A robot's forearm turns in a crossed roller bearing at the front of the elbow's barrel. This part must hold the bearing's outer ring in the barrel and carry the shaft seal in front of it. Measure from the barrel's front face. The bore is 150.08 mm, with an O-ring in its stepped mouth; the outer ring's face lies 4 mm inside, and a shim of nominally 0.5 mm goes in front of it. The face is 180 mm across and has twelve M5 threads on a 165 mm circle. The rotating spindle has a 110 mm seal track, and its 146 mm flange starts 34 mm ahead. The seal is 110 × 130 × 12 mm. The bearing may see a tilting moment of 1,450 N m. There is oil inside and brass dust outside; 500 a year.

The ring seats on the barrel's face, and its spigot reaches 3.5 mm in. The shim fills the rest, so end play is set without machining to the hundredth. The spigot is 149.86 mm, loose enough to go in by hand, and closes the O-ring's step.

Tilting pulls hardest on one screw: 4 × 1,450 / (12 × 0.165) = 2.9 kN, which a tightened M5 holds. I keep 8 mm of metal under the heads.

The seal sits flush at the front in a 130 × 12 mm seat, with a 127 mm bore behind it as its stop. The nose ends 32 mm ahead of the barrel, 2 mm short of the turning flange. Outside it tapers from 180 to 144 mm, and the screw heads sink into the slope.

All of this is round, so it is turned from 6061-T6 tube and then drilled. A small drilled mark shows the axis's zero.

CAD program (FreeCAD, mm):

```python
"""J4 nose ring. z points forward along the forearm's axis; the barrel's front face lies at z = 226."""

import math
import FreeCAD as App
import Part
from FreeCAD import Vector


def ring_of(pcd, count, start=0.0):
    return tuple((pcd / 2 * math.cos(a), pcd / 2 * math.sin(a)) for a in (math.radians(start + 360 * k / count) for k in range(count)))


CLEARANCE = {3: 3.4, 4: 4.5, 5: 5.5, 6: 6.6, 8: 9, 10: 11, 12: 13.5, 16: 18}
CAP_HEAD = {3: 5.5, 4: 7, 5: 8.5, 6: 10, 8: 13, 10: 16, 12: 18, 16: 24}  # ISO 4762
PILOT_PLAY = 0.14
SHIM = 0.5


def index_mark(spot, normal):
    axis = Vector(*normal).normalize()
    return Part.makeCylinder(2.5 / 2, 3, Vector(*spot) + axis, -axis)


BARREL_FRONT = 226
BARREL_R = 92
J4_BEARING, J4_BEARING_AT, J4_SEAL, NOSE_END = (100, 150, 20), 202, (110, 130, 12), 258
NOSE_BOLTS = ring_of(165, 12, 15)
NOSE_BOLT_D, NOSE_BOLT_GRIP, NOSE_BOLT_SINK = 5, 8, 24


def broken(profile):
    """The corners of a profile; a third number breaks that corner with a chamfer."""
    points = []
    for k, corner in enumerate(profile):
        here = Vector(corner[0], 0, corner[1])
        if len(corner) > 2:
            for other in (profile[k - 1], profile[(k + 1) % len(profile)]):
                side = Vector(other[0], 0, other[1]) - here
                side.normalize()
                points.append(here + side * corner[2])
        else:
            points.append(here)
    return points


def turned(*profile):
    """A profile of (radius, z) revolved about z."""
    points = broken(profile)
    face = Part.Face(Part.makePolygon(points + [points[0]]))
    return face.revolve(Vector(0, 0, 0), Vector(0, 0, 1), 360)


J4_BEARING_END = J4_BEARING_AT + J4_BEARING[2]
NOSE_RING = ((63.5, J4_BEARING_END + SHIM), ((J4_BEARING[1] - PILOT_PLAY) / 2, J4_BEARING_END + SHIM, 0.4), ((J4_BEARING[1] - PILOT_PLAY) / 2, BARREL_FRONT), (BARREL_R - 2, BARREL_FRONT), (BARREL_R - 2, BARREL_FRONT + 6), (72, NOSE_END),
             (J4_SEAL[1] / 2, NOSE_END, 1), (J4_SEAL[1] / 2, NOSE_END - J4_SEAL[2]), (63.5, NOSE_END - J4_SEAL[2]))

cuts = [index_mark((0, 75, NOSE_END - 4), (0, 3, 2))]
for x, y in NOSE_BOLTS:
    seat = Vector(x, y, BARREL_FRONT + NOSE_BOLT_GRIP)
    cuts.append(Part.makeCylinder((CAP_HEAD[NOSE_BOLT_D] + 1) / 2, NOSE_BOLT_SINK, seat))
    cuts.append(Part.makeCylinder(CLEARANCE[NOSE_BOLT_D] / 2, NOSE_BOLT_GRIP, Vector(x, y, BARREL_FRONT)))

part = turned(*NOSE_RING)
for cutter in cuts:
    part = part.cut(cutter)

result = part.removeSplitter()
Part.show(result)
```
